At the tail of a small belt conveyor, this side plate carries one end of the idler spindle and slides along the frame to tension the belt. Measure from the spindle's axis and the frame's flat side. The bearing, 5 mm wide with a spherical outside of 24.97, is centred on that side plane; it must rock, with 0.3 mm of end float. The frame begins 46 back, or 25 to 56 as the plate slides; its side reaches from 29 below the axis to 16 above and is flat to at least 131 back. A T-slot with an 8 mm mouth runs 3 above the axis, with M6 threads 75 and 119 back; a tie bar has an M5 thread 21 back at that height. A 5 mm key must reach a pinion 33 to 64 back. The belt's edge runs 5 inboard, and the endless belt must slide off sideways over the 32 mm spindle. The bearing pulls toward the frame with 175 N. Dry indoor use; 2,000 a year.

A bearing cup, a slot guide and sunk screw heads on one thin plate suit a die-casting in A380; milling them from thick bar would turn most of it to chips. The plate is 4.5 mm thick with 3° of draft. Its nose has the spindle's 16 mm radius, so the belt slides over it.

The bearing is wider than the plate can house, so a boss stands 2.5 mm inboard, which leaves 2.5 mm to the belt's edge. The cup is bored to 25 mm and 5.3 mm deep, giving the 0.3 mm float. A relief in its floor keeps the inner ring and shaft end clear.

A tongue 7.6 mm wide and 2 high guides the plate in the T-slot. On the plate's face, the 0.5 mm fillet at its root would reach 0.26 mm past the slot's edge on each side and hold the plate some 0.07 mm off the frame. A recess 0.5 mm deep and 1 mm wide therefore runs round the tongue and takes the fillet, so the plate lies flat on the frame. Two countersunk M6 screws at 7 N m clamp with about 11.7 kN, so friction holds some 1.75 kN against 175 N. A slot 7.5 mm wide lets the key through over the whole travel. Powder coating leaves the cup masked.

CAD program (build123d, mm):

```python
"""Head plate B."""

from math import acos, degrees, hypot
from build123d import *

EAST = (1, 0, 0)
NORTH = (0, 1, 0)
UP = (0, 0, 1)
DOWN = (0, 0, -1)
CLEAR = {3: 3.4, 4: 4.5, 5: 5.5, 6: 6.6, 8: 9}
SINK = {3: 6.8, 4: 9, 5: 11.3, 6: 13.5}  # ISO 10642
DIE_R = 0.5  # fillet at the tongue's root
LEAD_IN = 0.4
SPINDLE_D = 32
SPINDLE_Y = 596
SHOULDER_X = 78.5
SPINDLE_BEARING = (12, 21, 5, 14.9)
JOURNAL_X = SHOULDER_X + SPINDLE_BEARING[2]
CUP_D = 25
FRAME_L = 1100
FRAME_X = 81
SKIRT_Z = -29
SLOT_Z = 3
SLOT_MOUTH = 8
PLATE_T, PLATE_L, PLATE_R, PLATE_KNEE = 4.5, 130.5, SPINDLE_D / 2, 36  # the nose is flush with the spindle, so that the belt slides off over it
PLATE_SCREWS, LINK_AT = (75, 119), 21
PLATE_DRAFT, CORE_DRAFT, PLATE_CORNER, PLATE_EDGE = 3, 5, 5, 0.8
TONGUE, TONGUE_W, TONGUE_H = (85, 109), SLOT_MOUTH - 0.3, 2  # guides the plate in the T-slot; the width is at the sunk root, and 0.1 less at the plate's face
END_FLOAT = 0.3  # behind each bearing, so that the head plates never pinch them
CUP_Z, CUP_FLOOR, CUP_RELIEF_D, CUP_RELIEF = SHOULDER_X - FRAME_X, JOURNAL_X + END_FLOAT - FRAME_X, 18, 0.3  # the floor stops the outer ring only
CUP_BACK = 15.5
NAME_PANEL, NAME_DEPTH = ((-106, -16.5), 41, 17, 2), 0.8  # middle, length, height, corner
DIMPLES, DIMPLE_D = [(5, 5.5), (7, -5), (-15, -12)], 5  # round the nose
KEY_SLOT, KEY_SLOT_W = (31.5, 64), 7.5  # lets the hexagon key reach the pinion
TENSION_MARKS, MARK_Z, MARK, MARK_DEPTH = (0, 5, 10), -3, (1, 3, 0.4), 0.3  # they tell the belt's wear against the frame's end; its tension is set by torque


def aim(at, way, across=None):
    """A place whose z points along way."""
    return Plane(origin=at, z_dir=way, x_dir=across).location


def outline(points, radius=0.0):
    """A closed outline; radius rounds every corner, a point's third number only that corner."""
    clockwise = sum(a[0] * b[1] - a[1] * b[0] for a, b in zip(points, points[1:] + points[:1])) < 0
    with BuildSketch() as sketch:
        with BuildLine():
            Polyline([p[:2] for p in (points[::-1] if clockwise else points)], close=True)
        make_face()
        for r in sorted({p[2] if len(p) > 2 else radius for p in points} - {0}):
            spots = [p for p in points if (p[2] if len(p) > 2 else radius) == r]
            fillet([v for v in sketch.vertices() if any(hypot(v.X - p[0], v.Y - p[1]) < 0.001 for p in spots)], r)
    return sketch.sketch


def prism(sketch, axis, start, end, mode=Mode.ADD, taper=0.0):
    """Extrudes a sketch, drawn in the other two coordinates in their order, along the axis."""
    plane, way = {"X": (Plane.YZ, EAST), "Y": (Plane.XZ, NORTH), "Z": (Plane.XY, UP)}[axis]
    way = Vector(way)
    extrude(Pos(way * start) * (plane * sketch), abs(end - start), way if end > start else -way, taper=taper, mode=mode)


def turned(profile, mode=Mode.ADD):
    """Revolves (radius, z) points about z."""
    revolve(Plane.XZ * outline(profile), Axis.Z, mode=mode)


def holes(places, way, d, depth, sink=0.0, pilot=None):
    """Holes from places along way, with a 90 degree countersink or a deeper pilot (d, depth) that ends in a drill's point."""
    profile = [(0, 0), (sink / 2, 0), (d / 2, (sink - d) / 2)] if sink else [(0, 0), (d / 2, 0)]
    profile += [(d / 2, depth)]
    profile += [(pilot[0] / 2, depth), (pilot[0] / 2, pilot[1]), (0, pilot[1] + 0.3 * pilot[0])] if pilot else [(0, depth)]
    with BuildPart(mode=Mode.PRIVATE) as tool:
        turned(profile)
    with Locations([aim(p, way) for p in places]):
        add(tool.part, mode=Mode.SUBTRACT)


def rounded(at, w, h, r):
    with BuildSketch() as sketch, Locations(at):
        RectangleRounded(w, h, r)
    return sketch.sketch


def slot(a, b, w):
    """A round-ended slot between the centres a and b."""
    with BuildSketch() as sketch:
        SlotCenterPoint((Vector(a) + Vector(b)) / 2, Vector(b), w)
    return sketch.sketch


def head_plate_body(hand):
    """All that the die forms. z = 0 lies on the frame's side, +z outward; the frame is toward -x, or toward +x if hand is -1."""
    knee = Vector(-PLATE_KNEE, SKIRT_Z)
    chin = knee.normalized().rotate(Axis.Z, degrees(acos(PLATE_R / knee.length))) * PLATE_R
    with BuildPart() as piece:
        with BuildSketch() as side:
            with BuildLine():
                Polyline((0, PLATE_R), (-PLATE_L, PLATE_R), (-PLATE_L, SKIRT_Z), knee, chin)
                ThreePointArc(chin, (PLATE_R, 0), (0, PLATE_R))
            make_face()
            fillet([v for v in side.vertices() if v.X < -1], PLATE_CORNER)
        extrude(amount=PLATE_T, taper=PLATE_DRAFT)
        fillet(piece.edges().group_by(Axis.Z)[-1], PLATE_EDGE)
        prism(side.sketch, "Z", 0, CUP_Z, taper=PLATE_DRAFT)
        prism(outline([(-PLATE_L, 0), (-CUP_BACK - 0.5, 0, 1), (-CUP_BACK, CUP_Z), (-PLATE_L, CUP_Z)]), "Y", SKIRT_Z, PLATE_R, Mode.SUBTRACT)  # thick only round the bearing
        prism(slot((-TONGUE[0], SLOT_Z), (-TONGUE[1], SLOT_Z), TONGUE_W + 4 * DIE_R), "Z", 0, DIE_R, Mode.SUBTRACT, taper=CORE_DRAFT)  # a recess that keeps the root's fillet off the slot's edges
        prism(slot((-TONGUE[0], SLOT_Z), (-TONGUE[1], SLOT_Z), TONGUE_W), "Z", DIE_R, -TONGUE_H, taper=CORE_DRAFT)
        fillet(piece.edges(Select.LAST).group_by(Axis.Z)[-1], DIE_R)
        prism(slot((-KEY_SLOT[0], SLOT_Z), (-KEY_SLOT[1], SLOT_Z), KEY_SLOT_W), "Z", PLATE_T, 0, Mode.SUBTRACT, taper=CORE_DRAFT)
        prism(rounded(*NAME_PANEL), "Z", PLATE_T, PLATE_T - NAME_DEPTH, Mode.SUBTRACT, taper=2 * CORE_DRAFT)
        for mark in TENSION_MARKS:
            prism(rounded((FRAME_L / 2 - SPINDLE_Y - mark, MARK_Z), *MARK), "Z", PLATE_T, PLATE_T - MARK_DEPTH, Mode.SUBTRACT, taper=30)
        with Locations([(*p, PLATE_T) for p in DIMPLES]):
            Cone(DIMPLE_D / 2 - MARK_DEPTH, DIMPLE_D / 2, MARK_DEPTH, align=(Align.CENTER, Align.CENTER, Align.MAX), mode=Mode.SUBTRACT)
        holes([(-x, SLOT_Z, PLATE_T) for x in PLATE_SCREWS], DOWN, CLEAR[6], PLATE_T, SINK[6])
        holes([(-LINK_AT, SLOT_Z, PLATE_T)], DOWN, CLEAR[5], PLATE_T, SINK[5])
        if hand < 0:
            mirror(about=Plane.YZ, mode=Mode.REPLACE)
    return piece.part


def bearing_cup():  # 25 H7 for the bearing's spherical outside
    seat, relief, low = CUP_D / 2, CUP_RELIEF_D / 2, CUP_FLOOR + CUP_RELIEF
    turned([(0, CUP_Z), (seat + LEAD_IN, CUP_Z), (seat, CUP_Z + LEAD_IN), (seat, CUP_FLOOR), (relief, CUP_FLOOR), (relief, low), (0, low)], Mode.SUBTRACT)


with BuildPart() as piece:
    add(head_plate_body(-1))
    bearing_cup()

result = piece.part
```
